On a rail cart's stub axle, this piece keeps the wheel 60 mm from its outer bearing. Measured from the wheel's hub face, the bearing's inner ring starts at 60; that ring is 70 in bore and 88 outside, and the seal and outer ring beside it must not be touched. The axle's journal is ground to 70.03. The hub is 136 across, and its 80 mm bore has a 1 mm chamfer. When the axle is drawn in, the whole pressing force, up to 210 kN, goes through this piece from bearing to wheel. 80 are needed a year.

The two ends need different diameters. At the bearing I stay at 84, under the inner ring's 88. At the wheel, a plain 84 sleeve would lose its contact: with its own edge broken by 1 mm it ends at 82, just where the hub's chamfer begins. So the body is 100 across for 48 mm and steps down to 84 for the last 12.

The narrow end is the weakest. Its section is 1680 mm², so 210 kN gives 125 MPa, and about 175 on the chamfered face. C45 carries that with room.

I turn it from tube and bore it 70.1, which slides over the journal with 0.07 of play.

CAD program (build123d, mm):

```python
"""Axle spacer."""

from build123d import *

lead_in = 1
gauge = 1435
rail_head = 51
wheel_width = 114
wheel_y = (gauge + rail_head) / 2
bearing = (70, 125, 38)
outer_bearing_y = 860
abutment_d = 84
spacer_d, spacer_step, spacer_play = 100, 12, 0.1
UP = (Align.CENTER, Align.CENTER, Align.MIN)


def end_edges(part):
    levels = part.edges().group_by(Axis.Z)
    return levels[0] + levels[-1]


spacer_length = outer_bearing_y - wheel_y - wheel_width / 2
with BuildPart() as ring:
    Cylinder(spacer_d / 2, spacer_length - spacer_step, align=UP)
    Cylinder(abutment_d / 2, spacer_length, align=UP)
    Hole((bearing[0] + spacer_play) / 2)
    chamfer(end_edges(ring), lead_in)

result = ring.part
```
